Design the axle of a robot arm's elbow. From the forearm's mid-plane, two taper roller bearings of 40 mm bore sit at 18 to 37 mm on either side, and the fork's walls begin at 50 mm. On the far side two ball bearings, also 40 mm in bore, follow between 93 and 122 mm. An M16 stud enters each end by 28 mm and clamps the stack of rings and caps with about 47 kN. The caps' inner floors lie at 102 mm on the near side and 124 mm on the far side, and the axle must not touch them. At peak the joint carries about 35 kN across the axle. Yearly need: 300.

Every ring on this axle has the same 40 mm bore, so a plain bar does the whole job. Ground, hardened shafting comes to size with the right surface. It is cut to length, and only the ends are machined.

- **Strength:** each taper bearing passes on half of 35 kN, at most 22.5 mm from the fork's wall. 17.5 kN × 22.5 mm over 6,283 mm³ is 63 MPa in bending. The studs' pull of 47 kN over 1,257 mm² adds 37 MPa. That makes 100 MPa, so 40 mm is ample.
- **Length:** 223 mm, from 100 mm on the near side to 123 mm on the far side. That leaves 2 mm and 1 mm under the caps' floors, so the studs squeeze the bearing stack and not the axle.
- **Ends:** M16 threads 37 mm deep take the 28 mm of stud with room to spare. 1 mm chamfers lead the axle through the rings.

CAD program (build123d, mm):

```python
"""Elbow shaft."""

from build123d import *

PITCH = {3: 0.5, 4: 0.7, 5: 0.8, 6: 1, 8: 1.25, 10: 1.5, 12: 1.75, 16: 2, 22: 1.5}
DOWN = (Align.CENTER, Align.CENTER, Align.MAX)
TAPER = (40, 68, 19)
PIVOT = TAPER[0]
ELBOW_SHAFT = (-123, 100)


def from_above(z, spots=((0, 0),)):
    """Places for holes, or screws, that enter a face at height z from above."""
    return [Location((x, y, z)) for x, y in spots]


def from_below(z, spots=((0, 0),)):
    return [Location((x, y, z), (180, 0, 0)) for x, y in spots]


def half_section(*points):
    """The face to revolve about z, through points (diameter, z) or (diameter, z, chamfer)."""
    spots, outline = [Vector(p[0] / 2, 0, p[1]) for p in points], []
    for k, point in enumerate(points):
        beside = (spots[k - 1], spots[(k + 1) % len(spots)]) if len(point) > 2 else ()
        outline += [spots[k] + (other - spots[k]).normalized() * point[2] for other in beside] or [spots[k]]
    return Face(Wire.make_polygon(outline))


def drilled(places, d, depth):
    with Locations(*places):
        Cylinder(d / 2, depth, align=DOWN, mode=Mode.SUBTRACT)


def tapped(places, d, depth):
    """A blind thread, with its core hole three pitches deeper."""
    drilled(places, d, depth)
    drilled(places, tap_drill(d), depth + 3 * PITCH[d])


def tap_drill(d):
    return round(d - PITCH[d] + 0.001, 1)


def pivot_shaft(low, high, thread):
    with BuildPart() as shaft:
        revolve(half_section((0, low), (PIVOT, low, 1), (PIVOT, high, 1), (0, high)), Axis.Z)
        tapped(from_above(high) + from_below(low), thread, 2 * thread + 5)
    return shaft.part


result = pivot_shaft(*ELBOW_SHAFT, 16)
```
